Core of a stump grinder's cutting wheel, which has a 6 mm skin welded to each side. The core must hold the teeth against the cut. Radii and angles are from the axle.

- Hub: 90 mm across. Wheel without teeth: 635 mm.
- Tooth shanks are 22 mm long in the direction of the cut, 14.6 mm wide and 22 mm deep, with corners rounded to 2 mm and an M10 thread in the bottom. The cutting edge is 34 mm from the bottom.
- 24 face teeth in three spirals 120° apart: the first at 303 mm and 111°, each next one 20 mm further in and 20° on.
- Three back teeth at 303 mm, at 91°, 211° and 331°.
- Six rim teeth point outward, seated at 296 mm, at 1° and every 60°. Their M10 × 25 bolts go in from the axle's side, with spring washers, and need a spanner.
- Each side tooth goes in through one skin and stands on the other, which has an 11 mm hole for its M10 bolt. The skins cover the shanks of the rim teeth; behind each, both skins have an opening from 248 to 288 mm, 48 mm wide.
- One tooth may take the whole 600 N·m when it strikes a stone.
- 300 a year.

The shanks of the rim teeth lie flat in this layer, so it is 15 mm thick for their 14.6 mm width. Plate sold as 15 mm may be 0.6 mm thin, and the shanks would then not go in between the skins: it must be ordered at no less than 14.7 mm. It is laser-cut S355; the pockets then need no milling.

Each side tooth has a pocket right through, 22.4 × 15 mm, 0.4 mm larger than the shank. The worst case is the innermost tooth, at 163 mm: 600 N·m gives 3.7 kN. The rounded corners leave 10.6 mm of the shank's width flat, and over 10.6 × 15 mm that is a mean of 23 MPa on the pocket's wall. The force also tips the tooth, as the cutting edge lies 26.5 mm from the middle of the core's thickness: 98 N·m. If the core took this without help from the bolt and the skin, it would add 6 × 98 000 / (10.6 × 15²) = 247 MPa. That makes 270 MPa at the pocket's mouth, still under the 355 MPa at which S355 yields.

Rim teeth sit in notches open to the edge, 22.4 mm wide and 21.5 mm deep. Behind each notch is an 8 mm bridge with an 11 mm slot for the bolt, and then a window 36 mm long and 40 mm wide. Bolt, head and washer together measure 33.6 mm, so they go in through the window, and a spanner reaches the head.

The bore is 90.3 mm, to slip over the hub.

CAD program (CadQuery, mm):

```python
"""Wheel middle."""

import cadquery as cq

DISC_D = 635
MID_T = 15
HUB_D = 90
TOOTH_L = 22
TOOTH_W = 14.6
TOOTH_H = 34
POCKET_PLAY = 0.4
M10_HOLE = 11
RIM_SEAT, BRIDGE, WINDOW_L, WINDOW_W = 660 / 2 - TOOTH_H, 8, 36, 40  # the windows take a spanner
OUTER_TEETH_R = 303  # their edges reach past the disc's rim, into the path of the rim teeth
RIM_TEETH = [1 + 60 * k for k in range(6)]
FACE_TEETH = [(OUTER_TEETH_R - 20 * i, 111 + 20 * i + 120 * k) for k in range(3) for i in range(8)]  # radius, angle
BACK_TEETH = [(OUTER_TEETH_R, 91 + 120 * k) for k in range(3)]


def polar(r, angle):
    return cq.Location((0, 0, 0), (0, 0, 1), angle) * cq.Location((r, 0, 0))


def at_rim_teeth(r):
    return cq.Workplane("XY").pushPoints([polar(r, angle) for angle in RIM_TEETH])


pocket = TOOTH_L + POCKET_PLAY

disc = cq.Workplane("XY").circle(DISC_D / 2).circle(HUB_D / 2 + 0.15).extrude(MID_T)

pockets = (
    cq.Workplane("XY")
    .pushPoints([polar(r, angle) for r, angle in FACE_TEETH + BACK_TEETH])
    .rect(TOOTH_W + POCKET_PLAY, pocket)
    .extrude(MID_T)
    .edges("|Z")
    .fillet(2)
)

# the notch, and the way for its bolt
notches = at_rim_teeth(RIM_SEAT + TOOTH_H / 2).rect(TOOTH_H, pocket).extrude(MID_T)
bolt_ways = at_rim_teeth(RIM_SEAT).rect(2 * BRIDGE + 2, M10_HOLE).extrude(MID_T)

windows = (
    at_rim_teeth(RIM_SEAT - BRIDGE - WINDOW_L / 2)
    .rect(WINDOW_L, WINDOW_W)
    .extrude(MID_T)
    .edges("|Z")
    .fillet(8)
)

result = disc.cut(pockets).cut(notches).cut(bolt_ways).cut(windows)
```
